- A plain bearing for the belt pulley that drives a pool cleaner's brush rollers. It runs flooded with pool water and never gets grease.
- Datum: outer face of the bearing, on the pulley's axis.
- Journal: acetal, 24.0 mm at the datum, tapering inward by 0.6° a side.
- Seat: a moulded ABS boss, 33.1 mm outside at its face. Its face lies 2 mm inside the datum. The bore is 28.0 mm there, tapers inward by 0.6° a side and is open at its inner end, about 11 mm deep.
- The pulley's flat web turns 0.4 mm outside the datum.
- Load: about 250 N radial when the drive peaks at 6 N m, acting 2 mm outside the datum. Speed 43 rpm, both ways.
- Fine sand will get in.
- Quantity: 40,000 a year.

With water as the only lubricant, I want a soft, slippery plastic that does not swell. HDPE does that against acetal, and moulding gives the finished bore directly. The mean pressure is 250 / (24 × 13) = 0.8 MPa. The load acts 8.5 mm outside the bush's middle, so the outer edge sees about 0.8 × (1 + 6 × 8.5 / 13) = 4 MPa, which HDPE bears at this low speed.

The bore is 24.3 mm at the outer face and narrows inward by 0.6° a side, like the journal. The running play is therefore even along the whole length, 0.3 mm before pressing and still over 0.2 mm after it, which lets water in. The outside follows the seat's taper in the same way, 0.08 mm larger, so it presses in evenly.

A flange of 32.8 by 2 mm sets the depth on the boss. The pulley's web turns just outside it and keeps the bush from creeping out, so it needs no clip or glue. A chamfer at the inner end starts the press fit, and one at the bore's mouth guides the journal in. The mould parts at the flange.

CAD program (FreeCAD, mm):

```python
"""Drive bush."""

import math
import FreeCAD as App
import Part
from FreeCAD import Vector

FINE_DRAFT = 0.6
LEAD_IN = 0.5
DRIVE_JOURNAL_D = 24
BUSH_WALL = 2
BUSH_FLANGE = 4.4
BUSH_LENGTH = 13

DOWN = Vector(0, 0, -1)


def drafted(diameter, z, depth, angle):
    """A disc at height z extruded downwards so that it narrows by the draft angle."""
    radius = diameter / 2
    end_radius = radius - depth * math.tan(math.radians(angle))
    return Part.makeCone(radius, end_radius, depth, Vector(0, 0, z), DOWN)


journal = DRIVE_JOURNAL_D

bush = drafted(journal + 2 * BUSH_WALL + 0.08, -2, BUSH_LENGTH - 2, FINE_DRAFT)
bottom_edges = [e for e in bush.Edges if abs(e.CenterOfMass.z + BUSH_LENGTH) < 1e-4]
bush = bush.makeChamfer(LEAD_IN, bottom_edges)
bush = bush.fuse(Part.makeCylinder(journal / 2 + BUSH_FLANGE, 2, Vector(0, 0, -2))).removeSplitter()
bush = bush.cut(drafted(journal + 0.3, 0, BUSH_LENGTH, FINE_DRAFT))
bush = bush.cut(drafted(journal + 1.1, 0, 0.6, 45))

result = bush.removeSplitter()
Part.show(result)
```
